A drone's frame is built from rectangular aluminium tubes between two flat decks. Long bolts clamp the stack, and the hollow tubes would cave in under them. This part takes the clamping force inside the tube.

- Tube: 50.8 mm high, 25.4 mm wide, 1.5 mm wall.
- Datum is the tube's underside. The lower wall has a 4.5 mm hole. The upper wall has an 8.2 mm hole on the same axis, through which the part is dropped in.
- The upper deck lies on the tube's top face, 50.8 mm above the datum, and must be clamped against this part.
- An M4 bolt passes through with up to 4 kN of preload.
- Outdoor use, wet at times.
- 5,100 a year.

The part has to stand on the tube's lower wall and end flush with its top, so its length is 50.8 - 1.5 = 49.3 mm. The bolt then squeezes deck, sleeve, lower wall and deck in one solid column, and the tube's side walls carry only a part of the load.

A plain tube does this. I take 7.94 mm (5/16 inch) aluminium tube with a 1.5 mm wall. It drops through the 8.2 mm hole with 0.26 mm to spare, and its 4.94 mm bore clears the M4 bolt. Its section is π x 6.44 x 1.5 = 30 mm², so 4 kN gives 132 MPa, against about 170 at yield.

With outside and bore as bought, the only work is to saw it to length and deburr it. That length matters: a short sleeve would let the tube's walls take the load first. 6063-T6 is also the alloy of the frame's tube, so the two don't corrode each other.

CAD program (build123d, mm):

```python
"""Frame sleeve. Its foot is at z = 0, which lies 1.5 mm above the tube's underside."""

from math import radians, sin, tan
from build123d import *

BOX_H = 50.8
BOX_WALL = 1.5
FRAME_SLEEVE_D = 7.938
FRAME_SLEEVE_WALL = 1.5


def outline(points, plane=Plane.XY):
    """A closed outline through (x, y) or (x, y, corner radius)."""
    corners, edges, ends = [Vector(*p[:2]) for p in points], [], []
    for k, point in enumerate(points):
        at, radius = corners[k], point[2] if len(point) > 2 else 0
        back, on = (corners[k - 1] - at).normalized(), (corners[(k + 1) % len(points)] - at).normalized()
        half = radians(back.get_angle(on)) / 2
        run = radius / tan(half) if radius else 0
        ends.append((at + back * run, at + (back + on).normalized() * (radius / sin(half) - radius) if radius else None, at + on * run))
    for k, (first, middle, last) in enumerate(ends):
        if middle:
            edges.append(Edge.make_three_point_arc(first, middle, last))
        if (ends[(k + 1) % len(ends)][0] - last).length > 1e-6:
            edges.append(Edge.make_line(last, ends[(k + 1) % len(ends)][0]))
    face = Face(Wire(edges))
    return plane * (face if face.normal_at().Z > 0 else -face)


def turn_z(profile):
    """Revolves (diameter, z) about Z."""
    revolve(outline([(d / 2, z) for d, z in profile], Plane.XZ), Axis.Z)


FRAME_SLEEVE_L = BOX_H - BOX_WALL
bore = FRAME_SLEEVE_D - 2 * FRAME_SLEEVE_WALL
outside = FRAME_SLEEVE_D
thickness = FRAME_SLEEVE_L

with BuildPart() as ring:
    turn_z([(bore, 0), (outside, 0), (outside, thickness), (bore, thickness)])

result = ring.part
```
